- Job: the bridge of a pole-mounted inspection camera. It joins pole, foot rods and the cheeks that carry the head, and closes the electronics room above it.
- Datum: pole axis at the plate's underside; x right, y back, in mm.
- Rod guides: M20 shanks from below at (±62, -25), with 26 mm nuts on top. An M3 keeper screw from below at (±68.75, -13.3) stops each guide turning.
- Cheeks below: M4 screws from above at x = ±59, y = -6 and 13.
- Neck block above: x ±23.5, y -36 to 41. M5 screws from below at x = ±15.5, y = -28.5 and 34. Its room, x ±17 and y -18 to 25, seals on the plate with an O-ring.
- Service plug from below: M12 x 1 at (0, -11), with a 1.5 mm O-ring.
- A 5 mm cable with its plug already on passes at (-60, 3.5), in a grommet for an 8 mm hole in a 3 mm panel, its rims 10.5 across.
- Load: 250 N down through the neck, carried by the guides.
- Wet sewer air; 300 a year.

The plate has to be stiff between neck and guides, flat for the neck's seal, and open at one edge for the cable. I mill it from 6061 flat bar in two set-ups and anodise it clear.

Bending is worst at the neck's edge, 38.5 mm from a guide. There 125 N gives 4.8 N m on a section 55.5 x 5 mm, or 21 MPa. So 5 mm is ample, and it also leaves 2 mm under the M5 countersinks.

The outline follows the neighbours. It is 152 mm wide, which leaves at least 1 mm outside the guide nuts. The front edge lies at y = -37 but swells to -40 round each rod, because the nuts reach -38. Behind, only a tongue as wide as the neck runs on to y = 41.

The cable's plug cannot pass a small hole, so a 6 mm slot runs in from the left edge. A 2 mm counterbore from below thins the plate to the grommet's 3 mm. The service plug's O-ring gets a recess 1.15 mm deep.

CAD program (build123d, mm):

```python
"""Top plate."""

from math import acos, cos, radians, sin, tan
from build123d import *

CLEAR = {2: 2.4, 2.5: 2.9, 3: 3.4, 4: 4.5, 5: 5.5}  # ISO 273 medium
SUNK_HEAD = 2.24  # ISO 10642, times the thread
GROOVE_W = 2.1
GROOVE_D = 1.15
HOOP_W = 140
HOOP_D = 16
ROD_X = (HOOP_W - HOOP_D) / 2
ROD_Y = -25
PLATE_T = 5
PLATE_X = 76
PLATE_FRONT = -37
PLATE_BACK = 18.5
PLATE_LOBE, PLATE_BLEND = 3, (40, 52)  # the front edge swells round each rod, and blends in between these
CHEEK_X = 55
CHEEK_T = 8
CHEEK_SCREWS = (-6, 13)
CHANNEL_W = 6
CHANNEL_D = 6
CHANNEL_Y = 3.5
CABLE_X = CHEEK_X + CHEEK_T - CHANNEL_D / 2
CABLE_BUSH = 8
BUSH_RIM = 10.5
BUSH_PANEL = 3
GUIDE_THREAD = 20
KEEPER_R = 13.5
KEEPER_ANGLE = 30
SERVICE_Y = -11
SERVICE_THREAD = 12
NECK_X = 23.5
NECK_BACK = 41
NECK_SCREWS = [(s * 15.5, y) for s in (-1, 1) for y in (-28.5, 34)]
DOWN = Rot(180, 0, 0)
UNDER = (Align.CENTER, Align.CENTER, Align.MAX)
SIDES = (-1, 1)


def rounded(corners):
    """A face from corners (u, v) or (u, v, radius)."""
    points, ends = [Vector(*c[:2]) for c in corners], []
    for k, corner in enumerate(corners):
        p, r = points[k], corner[2] if len(corner) > 2 else 0
        a, b = (points[k - 1] - p).normalized(), (points[(k + 1) % len(points)] - p).normalized()
        half = acos(a.dot(b)) / 2
        ends.append((p + a * r / tan(half), p + (a + b).normalized() * (r / sin(half) - r), p + b * r / tan(half)) if r else (p,))
    arcs = [Edge.make_three_point_arc(*e) for e in ends if len(e) == 3]
    lines = [Edge.make_line(a[-1], b[0]) for a, b in zip(ends, ends[1:] + ends[:1]) if (a[-1] - b[0]).length > 1e-6]
    face = Face(Wire(arcs + lines))
    return face if face.normal_at().Z > 0 else -face


def both_sides(corners):
    """Corners of the right half, followed by their mirror images."""
    return corners + [(-c[0], *c[1:]) for c in reversed(corners) if c[0]]


def frame(u0, u1, v0, v1, r=0, grow=0):
    return rounded([(u, v, r + grow if r else 0) for u, v in ((u0 - grow, v0 - grow), (u1 + grow, v0 - grow), (u1 + grow, v1 + grow), (u0 - grow, v1 + grow))])


def bore(d, depth, point=None):
    """A blind hole down from each current location."""
    Cylinder(d / 2, depth, align=UNDER, mode=Mode.SUBTRACT)
    if point:
        with Locations((0, 0, -depth)):
            Cone(0, d / 2, d / 2 / tan(radians(point / 2)), align=UNDER, mode=Mode.SUBTRACT)


def countersunk(d, depth, sunk=0):
    bore(CLEAR[d], depth)
    Cone(0, SUNK_HEAD * d / 2 + sunk, SUNK_HEAD * d / 2 + sunk, align=UNDER, mode=Mode.SUBTRACT)


def seal_seat(d):
    """Diameter of the recess for an O-ring that lies round a spigot of diameter d."""
    return d + 2 * GROOVE_W


def polar(r, angle):
    return r * cos(radians(angle)), r * sin(radians(angle))


KEEPERS = [polar(KEEPER_R, 90 - s * KEEPER_ANGLE) for s in SIDES]  # behind the rod, on its outer side


def cable_slot():
    """The cable is laid in from the edge, with its plug on."""
    return frame(-PLATE_X - CHANNEL_W, -CABLE_X, CHANNEL_Y - CHANNEL_W / 2, CHANNEL_Y + CHANNEL_W / 2)


def plate_outline():
    lobe = [(PLATE_BLEND[0], PLATE_FRONT, 25), (PLATE_BLEND[1], PLATE_FRONT - PLATE_LOBE, 25), (PLATE_X, PLATE_FRONT - PLATE_LOBE, PLATE_X - ROD_X)]
    return rounded(both_sides([*lobe, (PLATE_X, 4, 12), (PLATE_X - 8, PLATE_BACK, 5), (NECK_X, PLATE_BACK, 6), (NECK_X, NECK_BACK, 2)]))


KEEPER_AT = [(s * ROD_X + x, ROD_Y + y) for s, (x, y) in zip(SIDES, KEEPERS)]

with BuildPart() as plate:
    extrude(plate_outline(), PLATE_T)
    chamfer(plate.edges().filter_by(Axis.Z, reverse=True), 0.5)
    with Locations(*[(s * ROD_X, ROD_Y, PLATE_T) for s in SIDES]):
        bore(GUIDE_THREAD + 0.2, PLATE_T)
    with Locations(*[Pos(x, y) * DOWN for x, y in KEEPER_AT]):
        bore(3, PLATE_T)
    with Locations(*[(s * (CHEEK_X + CHEEK_T / 2), y, PLATE_T) for s in SIDES for y in CHEEK_SCREWS]):
        countersunk(4, PLATE_T)
    with Locations(*[Pos(x, y) * DOWN for x, y in NECK_SCREWS]):
        countersunk(5, PLATE_T)
    with Locations(Pos(0, SERVICE_Y) * DOWN):
        bore(SERVICE_THREAD, PLATE_T)
        bore(seal_seat(SERVICE_THREAD), GROOVE_D)
    with Locations(Pos(-CABLE_X, CHANNEL_Y) * DOWN):
        bore(CABLE_BUSH, PLATE_T)
        bore(BUSH_RIM + 0.5, PLATE_T - BUSH_PANEL)
    extrude(cable_slot(), PLATE_T, mode=Mode.SUBTRACT)

result = plate.part
```
